The outboard end of a winch shaft needs a plain bearing in the base's upright.

Take the upright's outer face as datum. The plate is 6.35 mm thick, 316 stainless, with a 35 mm hole. The journal is bronze, 29.4 mm in diameter. A 35 mm collar on the shaft faces the bearing 8.8 mm inboard of the datum, and a 35 mm washer faces it 4.5 mm outboard. Between them they locate the shaft, so the bearing should nearly fill that gap. When the clutch is open, its nut surrounds the collar: the nut's face stands 7.5 mm inboard of the datum, and only what fits its 36.5 mm recess can reach further.

The worst radial load is about 3.2 kN at 67 rpm, for a few minutes at most. Salt water reaches it, nobody greases it, and an owner should be able to replace it without special tools. Quantity: 250 a year.

Nylon PA6, turned from rod, needs no grease and keeps the bronze journal off the steel plate. Barb, seat and bore are cut in one chucking.

The bush is 12.6 mm long. It reaches 8.6 mm inboard and 4 mm outboard, which leaves 0.2 and 0.5 mm to the collar and washer. Its tapered tip enters the open nut's recess by 1.1 mm, with 0.6 mm clear all round when the shaft is central. The 30 mm bore gives 0.6 mm of play, since pressing in and soaking take up most of it.

At 3.2 kN the pressure is 3,200 / (12.6 x 29.4) = 8.6 MPa. At 0.10 m/s that makes about 0.9 MPa m/s, about nine times nylon's dry continuous limit of some 0.1. At a friction of 0.25 it also makes 3,200 x 0.25 x 0.10 = 80 W of heat, which nylon carries off badly. Short hauls alone don't prove that the bush stays hard, so before the first batch it must run dry at 3.2 kN and 67 rpm for the longest haul without softening. I accept the wear and treat the bush as a wear part.

So it snaps in with a mallet and a piece of pipe that clears the journal, since the barb takes more than a hand's push, and a worn one is cut out. A 41 mm rim stops it against the outside of the plate, the 35.1 mm seat is 0.1 mm tight, and a 35.6 mm barb catches behind the plate with 0.25 mm to spare.

CAD program (CadQuery, mm):

```python
"""End bush."""

import cadquery as cq

PLATE = 6.35
NYLON_GRIP = 0.1
BARB, BARB_L, BARB_LEAD, SNAP_PLAY = 0.3, 2, 1.5, 0.25  # the barb holds the bush in the plate
HAT_D = 30
END_BUSH_D, END_RIM_D, END_RIM = 35, 41, 4


def make_barb(hole, length=BARB_L):
    """Snaps through a hole: a square back at z = 0, and a lead-in at the top."""
    return (
        cq.Workplane("XZ")
        .polyline([
            (0, 0),
            (hole / 2 + BARB, 0),
            (hole / 2 + BARB, length - BARB_LEAD),
            (hole / 2 - BARB, length),
            (0, length),
        ])
        .close()
        .revolve(360, (0, 0), (0, 1))
    )


seat = PLATE + SNAP_PLAY
bush = (
    cq.Workplane("XY")
    .circle(END_RIM_D / 2)
    .extrude(-END_RIM)
    .faces("<Z")
    .edges()
    .chamfer(0.8)
    .faces(">Z")
    .workplane()
    .circle((END_BUSH_D + NYLON_GRIP) / 2)
    .extrude(seat)
    .union(make_barb(END_BUSH_D).translate((0, 0, seat)))
    .faces(">Z")
    .workplane()
    .hole(HAT_D)
)

result = bush
```
